Fitters must be able to switch an air valve by hand, leave it switched and turn it back, using a screwdriver. The override does this by lifting the solenoid's plunger. It turns clockwise to switch.

It stands in an upright hole in a plastic housing. Heights are from the plunger's level axis. The hole is 5.85 mm at the top, height 20 mm, and tapers to 5.6 mm at 6.5 mm. Below that it is 4.6 mm wide, down to 2.3 mm.

The plunger is 8.9 mm across. Its end face rests 1.5 mm from the hole's axis, pressed toward it by up to 4 N. The valve switches after 0.35 mm of lift; the plunger stops at 0.7 mm. At rest the override must not touch it.

A fixed 1.5 mm pin crosses the hole at height 11.8 mm, 2.3 mm from its axis, on the side away from the plunger. A 3 x 1.5 mm O-ring seals up to 10 bar. Volume is 30,000 a year.

A cam that stays put without a catch suits this job. Its round is concentric with the hole and 4.3 mm across, so once it is under the plunger, the spring has no lever to turn it back. It lifts the plunger 2.15 - 1.5 = 0.65 mm, or 0.5 mm once play is taken up, between the 0.35 mm needed and the 0.7 mm stop. At rest a flat at 1.2 mm faces the plunger and clears it by 0.3 mm.

The pin runs in a groove with two flats at right angles, 1.5 mm from the axis. They stop the turn at 0 and 90°. The groove also holds the override in against 25 mm² x 1 MPa = 25 N of air.

The O-ring's groove is 3.2 mm across at its floor. This squeezes the ring by about 18%, and its friction steadies both positions.

I mould the part in PA6-GF30, parted along its axis so that both grooves come free. The screwdriver slot is 1 mm wide and 1.5 mm deep, in a top flush with the housing.

CAD program (OpenSCAD, mm):

```openscad
// Override. A quarter turn brings the cam's round under the plunger, which cannot turn it back; the pin's groove ends the turn.

$fn = 96;

HEIGHT = 40;
TOP = HEIGHT / 2;
OVERRIDE_BORE = 5.85;
OVERRIDE_D = 5.4;
SLOT_W = 1;
CAM_D = 4.3;
CAM_FLAT = 1.2;
CAM_FOOT = 2.3;
CAM_TOP = 6.5;
OVERRIDE_SEAL_Z = 8.7;
OVERRIDE_GROOVE_D = 3.2;
OVERRIDE_GROOVE_W = 2;
PIN_D = 1.5;
PIN_Z = 11.8;
PIN_OFFSET = 2.3;
eps = 0.01;

module ring(outside, inside, length) {
    linear_extrude(length)
        difference() {
            circle(d = outside);
            circle(d = inside);
        }
}

waist = PIN_OFFSET - PIN_D / 2 - 0.05;

module cam() {
    translate([0, 0, CAM_FOOT])
        linear_extrude(CAM_TOP - CAM_FOOT + eps)
            difference() {
                circle(d = CAM_D);
                translate([-CAM_FLAT - CAM_D, -CAM_D / 2])
                    square(CAM_D);
            }
}

module pin_groove() {
    translate([0, 0, PIN_Z])
        linear_extrude(PIN_D + 0.2, center = true)
            difference() {
                circle(d = OVERRIDE_BORE);
                translate([waist - OVERRIDE_D, waist - OVERRIDE_D])
                    offset(r = waist)
                        square(2 * (OVERRIDE_D - waist), center = true);
            }
}

module override() {
    difference() {
        union() {
            translate([0, 0, CAM_TOP])
                cylinder(d = OVERRIDE_D, h = TOP - CAM_TOP);
            cam();
        }
        translate([0, 0, OVERRIDE_SEAL_Z - OVERRIDE_GROOVE_W / 2])
            ring(OVERRIDE_BORE, OVERRIDE_GROOVE_D, OVERRIDE_GROOVE_W);
        pin_groove();
        translate([0, 0, TOP])
            cube([SLOT_W, OVERRIDE_BORE, 3], center = true);
    }
}

override();
```
